- The hinge pin of a grapple shell. One of the two also takes the base of the closing cylinder.
- Datum: the frame's middle plane. The pin passes through 50 mm bores in the frame from 110 to 135 mm on each side.
- Between them, bronze bushes of 50 mm bore turn on it.
- Front: an 8 mm flag with a 30 mm hole sits flat on the frame's outer face and is joined to the pin, to stop it turning.
- Rear: a 6 mm washer with a 30.4 mm hole, then a low M30 × 2 castle nut 18 mm high, its slots starting 11 mm up, locked by a 6 × 50 mm spring pin.
- Worst load: 140 kN from the cylinder, through two bushes centred 33 mm each side of the middle, all carried by the frame.
- Must come out toward the front for service.
- Mud and grit; 400 a year.

Bending sets the material. Half of 140 kN acts 89.5 mm from the middle of each support, which is 6.3 kN m, or about 510 MPa in a 50 mm pin. S355 would yield. Quenched and tempered 42CrMo4 holds about 650 MPa in this size, and its surface can be induction hardened for the bushes to run on.

The shank is ground to 49.92 mm, so it slides through the frame's bores, and is 270 mm long, from one outer face to the other.

At the front a 29.6 mm stub, 8 mm long, fills the flag's hole. Its 2 mm chamfer makes the groove for a weld on the outside. At the rear an M30 × 2 thread 30 mm long takes washer and nut. The 6 mm cross hole is 20.5 mm behind the shoulder, in the middle of the nut's slots.

The pin is turned against a centre, threaded and cross drilled before it is hardened and ground.

The part in build123d (millimetres):

```python
"""Pivot pin: z runs toward the rear from the frame's front outer face, which is 135 mm in front of the frame's middle plane."""

from math import cos, dist, radians, sin
from build123d import *

def polar(radius, angle, centre=(0, 0)):
    return centre[0] + radius * cos(radians(angle)), centre[1] + radius * sin(radians(angle))


M30_FINE = (30, 2)
WELD_GAP = 0.4
FRAME_W = 240
CHEEK_OUT = FRAME_W / 2
PAD_T = 15
PIVOT_D = 50
PIN_PLAY = 0.08
PAD_OUT = CHEEK_OUT + PAD_T
FLAG_SEAT = 30
PIVOT_FLAG_T = 8
PIN_THREAD_L, SPRING_PIN_D, SPRING_PIN_AT = 30, 6, 20.5
PIVOT_PIN_OUT = [(FLAG_SEAT - WELD_GAP, -PIVOT_FLAG_T, 2), (FLAG_SEAT - WELD_GAP, 0), (PIVOT_D - PIN_PLAY, 0, 0.5), (PIVOT_D - PIN_PLAY, 2 * PAD_OUT, 1.5), (M30_FINE[0], 2 * PAD_OUT), (M30_FINE[0], 2 * PAD_OUT + PIN_THREAD_L, 1.5)]


def chamfered(profile):
    """A turned profile as plain (diameter, height) points, with its chamfers worked in."""
    points = []
    for k, (d, z, *size) in enumerate(profile):
        for other in (profile[k - 1], profile[(k + 1) % len(profile)]) if size else ():
            share = size[0] / dist((d / 2, z), (other[0] / 2, other[1]))
            points.append((d + (other[0] - d) * share, z + (other[1] - z) * share))
        points += [] if size else [(d, z)]
    return points


def half_section(outside, inside=None):
    return chamfered(outside + (inside or [(0, outside[0][1]), (0, outside[-1][1])])[::-1])


def turned(outside, inside=None):
    with BuildSketch(Plane.XZ) as sketch:
        Polygon(*[(d / 2, z) for d, z in half_section(outside, inside)], align=None)
    return sketch.sketch


def radial(radius, angle, z):
    """A place on a drum: z points outward, y up."""
    return Plane((*polar(radius, angle), z), x_dir=(*polar(1, angle + 90), 0), z_dir=(*polar(1, angle), 0)).location


with BuildPart() as pin:
    revolve(turned(PIVOT_PIN_OUT))
    with Locations(radial(0, 90, 2 * PAD_OUT + SPRING_PIN_AT)):
        Hole(SPRING_PIN_D / 2)

result = pin.part
```
